A corner leg joins the deck and two shelves of a laboratory cart; this hand is needed 20 times a year. Measured down from the deck's rim, M8 bolts pass through it into the shelves' skirts at 28, 468 and 768 mm, on both faces of the corner and 27 mm from its outer edge. The caster wheels swivel below, with their tops 790 mm under the rim. The loaded cart weighs 30 kg, and two legs may carry all of it over a door sill. It is used indoors and wiped clean.

Each leg may carry 150 N, and the shelves must not rack. An angle bolted on both faces at three levels does both. I fold it from 1.5 mm steel with 50 mm flanges: about 120 mm² of section remains at the bolt holes, so the load makes only 1.2 MPa. Laser cutting gives every hole in the flat, one fold makes the corner, and powder protects it.

The length is 789 mm, which clears the wheels by 1 mm. Bolt holes are 9 mm for M8. One flange also has a row of twelve 7 mm holes at 25 mm pitch, between the deck's and middle shelf's bolts. That row makes the leg handed.

The model, in build123d:

```python
"""Right leg."""

import math
from collections import namedtuple
from build123d import *

X = (1, 0, 0)
Y = (0, 1, 0)
PITCH = {2: 0.4, 2.5: 0.45, 3: 0.5, 4: 0.7, 5: 0.8, 6: 1.0}
CLEAR = {2: 2.4, 2.5: 2.9, 3: 3.4, 4: 4.5, 5: 5.5, 6: 6.6, 8: 9}
DRILL_POINT = 0.3  # of the diameter, for 118 degrees
LEAD_IN = 0.4  # chamfer at the mouth of each reamed or bored hole
Holes = namedtuple("Holes", "at along d depth kind")


def grid(xs, ys, zs):
    return [(x, y, z) for x in xs for y in ys for z in zs]


def tap_drill_depth(holes):
    return holes.depth + 3 * PITCH[holes.d]


SHELF_Z = -440
BOTTOM_Z = -740
RIM_H = 5
SKIRT_H = 44
LEG_W, LEG_T = 50, 1.5
LEG_H = RIM_H - BOTTOM_Z + SKIRT_H
BOLT_IN, BOLT_Z = 27, -23
LEG_ROW_D, LEG_ROW_Z = 7, [-428 + 25 * k for k in range(12)]


def rods(points, along, d, length, mode=Mode.ADD):
    with Locations(*[Plane(p, z_dir=along) for p in points]):
        Cylinder(d / 2, length, align=(Align.CENTER, Align.CENTER, Align.MIN), mode=mode)


def lead_in(points, along, d):
    with Locations(*[Plane(p, z_dir=along) for p in points]):
        Cone(d / 2 + LEAD_IN, d / 2, LEAD_IN, align=(Align.CENTER, Align.CENTER, Align.MIN), mode=Mode.SUBTRACT)


def drill(*patterns):
    for h in patterns:
        rods(h.at, h.along, h.d, h.depth, Mode.SUBTRACT)
        if h.kind in ("ream", "seat", "bore"):
            lead_in(h.at, h.along, h.d)
        if h.kind == "tap":
            rods(h.at, h.along, h.d - PITCH[h.d], tap_drill_depth(h), Mode.SUBTRACT)
        if h.kind in ("pointed", "seat"):
            with Locations(*[Plane(p, z_dir=h.along).offset(h.depth) for p in h.at]):
                Cone(h.d / 2, 0, DRILL_POINT * h.d, align=(Align.CENTER, Align.CENTER, Align.MIN), mode=Mode.SUBTRACT)


def outline(plane, points):
    """A sketch through corners (u, v), or (u, v, radius) where they are rounded."""
    with BuildSketch() as sketch:
        with BuildLine():
            Polyline(*[p[:2] for p in points], close=True)
        make_face()
        for radius in {p[2] for p in points if len(p) > 2}:
            spots = [p for p in points if p[2:] == (radius,)]
            fillet([v for v in sketch.vertices() if any(math.dist(p[:2], (v.X, v.Y)) < 1e-6 for p in spots)], radius)
    return plane * sketch.sketch


def prism(plane, points, length, mode=Mode.ADD):
    extrude(outline(plane, points), length, dir=plane.z_dir, mode=mode)


def bent_angle(a, b, t):
    """Section of a sheet folded once, inside radius t, with the outer corner at the origin."""
    return [(0, 0, 2 * t), (a, 0), (a, t), (t, t, t), (t, b), (0, b)]


LEG_BOLT_Z = [level + BOLT_Z - RIM_H for level in (0, SHELF_Z, BOTTOM_Z)]
LEG_ROW = [z - RIM_H for z in LEG_ROW_Z]

with BuildPart() as p:
    prism(Plane.XY.offset(-LEG_H), bent_angle(LEG_W, LEG_W, LEG_T), LEG_H)
    drill(Holes(grid((BOLT_IN,), (0,), LEG_BOLT_Z), Y, CLEAR[8], LEG_T, "through"),
          Holes(grid((0,), (BOLT_IN,), LEG_BOLT_Z), X, CLEAR[8], LEG_T, "through"),
          Holes(grid((BOLT_IN,), (0,), LEG_ROW), Y, LEG_ROW_D, LEG_T, "through"))

result = p.part
```
